Two taper roller bearings, back to back, carry a robot's wrist. This part keeps their inner rings apart and so sets the preload.

- The inner rings have a 40 mm bore, and their facing sides are 47 mm across. They stand 65 mm apart, give or take each pair's tolerance.
- Between the outer rings the housing has a 60 mm bore, also 65 mm long.
- A ring nut on the shaft later clamps the whole row.
- The bearings are fitted on the bench, with the axis level and no shaft. The 40 mm shaft is pushed through days later. Its end has a 1.5 mm chamfer, and nobody can reach in to line things up.
- Needed: 200 a year.

Preload depends on length, so that is the one precise size: 65 mm nominal, ground to suit each measured pair. C45 is turned from tube and ground on its ends; being steel, it expands with heat as the bearings do.

The ends are 46 mm across, inside the rings' 47 mm faces, so they stay off rollers and cages. The bore is 40.1 mm, so the shaft slides through.

A plain tube of 46 mm would drop 7 mm in the 60 mm housing and block the shaft. So the middle 30 mm carries a collar of 59 mm. It lets the part sag only 0.5 mm, well within the shaft's 1.5 mm chamfer. The collar stops 17.5 mm short of each end, clear of the bearings.

The model, in build123d:

```python
"""Wrist spacer."""

import math
from dataclasses import dataclass
from build123d import *

CUP_PRESS = 0.03  # off the seat of a taper bearing's outer ring, N7
PITCH = {3: 0.5, 4: 0.7, 5: 0.8, 6: 1, 8: 1.25, 10: 1.5, 12: 1.75, 16: 2, 20: 2.5, 24: 3}
TAP_DRILL = {3: 2.5, 4: 3.3, 5: 4.2, 6: 5, 8: 6.8, 10: 8.5, 12: 10.2, 16: 14, 20: 17.5, 24: 21}


def polar(r, angle, centre=(0, 0)):
    return centre[0] + r * math.cos(math.radians(angle)), centre[1] + r * math.sin(math.radians(angle))


def circle(d, count, start=0, centre=(0, 0)):
    """Spots on a bolt circle."""
    return [polar(d / 2, start + 360 * k / count, centre) for k in range(count)]


def facing(way, at):
    """The face that looks along way at that coordinate. Spots on it are (x, y) on a z face, (x, z) on a y face and (y, z) on an x face."""
    return way, at


@dataclass(frozen=True)
class Holes:
    """Equal holes in one face. tap: depth of the thread d; sink: (diameter, depth) of a counterbore; lead: chamfer at the mouth."""

    face: tuple
    spots: list
    d: float
    depth: float
    tap: float = 0
    sink: tuple = None
    lead: float = 0
    fine: float = 0

    @property
    def pitch(self):
        return self.fine or PITCH[self.d]

    @property
    def drill(self):
        return self.d if not self.tap else self.d - self.fine if self.fine else TAP_DRILL[self.d]

    @property
    def out(self):
        return Vector(*[(axis == self.face[0][1]) * int(self.face[0][0] + "1") for axis in "XYZ"])

    @property
    def mouths(self):
        k = "XYZ".index(self.face[0][1])
        return [Vector(*spot[:k], self.face[1], *spot[k:]) for spot in self.spots]

    def seats(self, lift=0):
        """Where the screws' heads bear."""
        return [Location(Plane(p + self.out * (lift - (self.sink[1] if self.sink else 0)), z_dir=self.out)) for p in self.mouths]


def tapped(face, spots, d, depth, through=False, fine=0):
    """Threads of that depth; a blind one is drilled three pitches deeper."""
    return Holes(face, spots, d, depth if through else depth + math.ceil(3 * (fine or PITCH[d])), tap=depth, fine=fine)


def broken(profile):
    """(diameter, z) corners of a turned profile, with the chamfer that a third number asks for."""
    out = []
    for before, corner, after in zip(profile[-1:] + profile[:-1], profile, profile[1:] + profile[:1]):
        if len(corner) == 2:
            out.append(corner)
            continue
        for other in (before, after):
            dr, dz = (other[0] - corner[0]) / 2, other[1] - corner[1]
            share = corner[2] / math.hypot(dr, dz)
            out.append((corner[0] + 2 * dr * share, corner[1] + dz * share))
    return out


def spun(profile):
    with BuildPart() as part:
        with BuildSketch(Plane.XZ):
            Polygon(*[(d / 2, z) for d, z in broken(profile)], align=None)
        revolve(axis=Axis.Z)
    return part.part


def ring(outside, inside, z0, z1, edge=0):
    """The profile of a plain ring or disc."""
    rim = (edge,) if edge else ()
    return [(inside, z0, *rim * bool(inside)), (outside, z0, *rim), (outside, z1, *rim), (inside, z1, *rim * bool(inside))]


def drill(*groups, turns=(0,), frames=None):
    """Takes these holes out of the piece that is being built, again at each of the turns about z, or on each of the frames."""
    tools = []
    for holes in groups:
        top, wall = -holes.sink[1] if holes.sink else 0, []
        if holes.sink:
            wall += [(holes.sink[0], 0), (holes.sink[0], top)]
        wall += [(holes.d + 2 * holes.lead, top), (holes.d, top - holes.lead)] if holes.lead else [(holes.d, top)]
        if 0 < holes.tap < holes.depth:
            wall += [(holes.d, -holes.tap), (holes.drill, -holes.tap), (holes.drill, -holes.depth)]
        else:
            wall += [(holes.d, -holes.depth)]
        tool = spun([(0, 0), *wall, (0, -holes.depth)])
        tools += [frame * (Plane(p, z_dir=holes.out) * tool) for p in holes.mouths for frame in frames or [Rot(0, 0, turn) for turn in turns]]
    add(tools, mode=Mode.SUBTRACT)


@dataclass(frozen=True)
class Pivot:
    """Two taper roller bearings back to back. Their outer rings are pressed against a shoulder; a nut clamps the inner ones on a spacer that is ground to set the preload."""

    bore: float
    outside: float
    width: float
    cup: float
    land: float  # where the lip seal runs
    seal_w: float
    cover_d: float
    cover_t: float
    bolts: float
    pitch: float
    nut_d: float
    nut_t: float
    ear: float  # the fork's bores
    shoulder: float
    spacer: float

    def half(self, gap):
        return gap / 2 + self.cup + CAGE_ROOM

    def seats(self, spot, gap, centre=0):
        """Both bearing seats, and the shoulder between them."""
        return [*[Holes(facing(way, centre + side * self.half(gap)), [spot], self.outside - CUP_PRESS, self.cup + CAGE_ROOM, lead=1) for way, side in (("+Z", 1), ("-Z", -1))], Holes(facing("+Z", centre + gap / 2), [spot], self.shoulder, gap)]

    def threads(self, spot, gap, centre=0):
        return [tapped(facing(way, centre + side * self.half(gap)), circle(self.bolts, 4, 45, spot), 6, 14) for way, side in (("+Z", 1), ("-Z", -1))]


CAGE_ROOM = 8
SMALL = Pivot(40, 68, 19, 14.5, 50, 8, 108, 12, 90, 1.5, 58, 9, 52, 60, 46)  # 32008, seal 50 x 68 x 8, nut KMK 8
WRIST_GAP = 65
COLLAR_PLAY, COLLAR_LEN = 0.5, 30  # a spacer's centring collar: its play per side in the housing's bore between the outer rings, and its length


def turned(profile, *holes, groove=None):
    with BuildPart() as part:
        add(spun(profile))
        if groove:
            add(spun(ring(groove[0] + 20, groove[0], *groove[1:])), mode=Mode.SUBTRACT)
        if holes:
            drill(*holes)
    return part.part


def spacer_profile(p, gap):
    """Between the inner rings; it is ground to the measured pair, 0.03 short. Until the shaft comes, its collar lies in the housing's shoulder and keeps it within the shaft's lead-in."""
    collar, reach = p.shoulder - 2 * COLLAR_PLAY, min(gap / 2 - 1.5, COLLAR_LEN / 2)
    return [(p.bore + 0.1, -gap / 2, 0.3), (p.spacer, -gap / 2, 0.3), (p.spacer, -reach), (collar, -reach, 0.3), (collar, reach, 0.3), (p.spacer, reach), (p.spacer, gap / 2, 0.3), (p.bore + 0.1, gap / 2, 0.3)]


result = turned(spacer_profile(SMALL, WRIST_GAP))
```
